In a refrigerator's evaporator, refrigerant runs to and fro through a stack of aluminium fins. This part carries it across the stack and back.

- The stack is 374.5 mm long, with a 1 mm steel plate against each end. Fins and plates have 9.8 mm holes, two for this part, 48 mm apart.
- It goes in from one end. It must then touch every fin's collar firmly, for heat, and grip both plates, since the coil hangs on them.
- Its open ends stand 13 mm beyond the far end of the stack. Tubes of 7.94 mm outside diameter enter them by 10 mm and are brazed.
- At the closed end there is 66 mm from the stack to the cabinet's wall.
- Test pressure is 3.8 MPa. It is cold, wet and often frosted.
- 12,000 a year.

One bent tube replaces two straight ones and saves two brazed joints at the closed end. It is soft copper, 9.525 mm outside with a 0.7 mm wall, bent to a centre-line radius of 24 mm to suit the 48 mm spacing.

The tube has to slide in yet end up tight. It enters the 9.8 mm holes with 0.275 mm to spare. Water pressure then expands the legs to 9.86 mm over 378.5 mm, which reaches 1 mm past both plates, so collars and plates are all gripped.

The last 11 mm of each leg keep their size. Their 8.125 mm bore takes the 7.94 mm tube with a gap of 0.09 mm all round, which suits brazing.

Expansion thins the wall to 0.67 mm. At test pressure the hoop stress is 3.8 x 9.19 / (2 x 0.67) = 26 MPa, which soft copper bears.

The model, in FreeCAD:

```python
"""Hairpin. Its legs are expanded until each fin's collar and both end plates grip them. The ends keep their size for the brazed joints.

The origin lies midway between the legs where the bend begins, 5 mm outside the stack's end; the legs run toward -x."""

import FreeCAD as App
import Part
from FreeCAD import Vector

SHEET = 1
GRIP = 0.06
FIN_PITCH = 3.5
FINS = 107
FIN_HOLE = 9.8
ROW_PITCH = 48
COIL_L = FINS * FIN_PITCH
BIG = 9.525
TUBE_WALL = 0.7
EXPANDED_D, EXPANDED_L = FIN_HOLE + GRIP, COIL_L + 2 * (SHEET + 1)  # the hairpins, once expanded into collars and end plates
EXPANDED_BORE = (EXPANDED_D ** 2 - 4 * TUBE_WALL * (BIG - TUBE_WALL)) ** 0.5  # the wall keeps its area
HAIRPIN_X = COIL_L / 2 + 5
TUBE_END = COIL_L / 2 + 13
SIDES = (-1, 1)

X = Vector(1, 0, 0)
Z = Vector(0, 0, 1)


HAIRPIN_LEG = TUBE_END + HAIRPIN_X


def cylinders(d, x, length):
    return [
        Part.makeCylinder(d / 2, length, Vector(x, s * ROW_PITCH / 2, 0), X)
        for s in SIDES
    ]


def u_rod(d):
    circle = Part.makeCircle(d / 2, Vector(0, -ROW_PITCH / 2, 0), X)
    bend = Part.Face(Part.Wire(circle)).revolve(Vector(0, 0, 0), Z, 180)
    return bend.fuse(cylinders(d, -HAIRPIN_LEG, HAIRPIN_LEG))


def hairpin_blank():
    return u_rod(BIG).cut(u_rod(BIG - 2 * TUBE_WALL))


def leg_cylinders(d):
    return cylinders(d, -HAIRPIN_X - EXPANDED_L / 2, EXPANDED_L)


hairpin = (
    hairpin_blank()
    .fuse(leg_cylinders(EXPANDED_D))
    .cut(leg_cylinders(EXPANDED_BORE))
    .removeSplitter()
)

result = hairpin
Part.show(result)
```
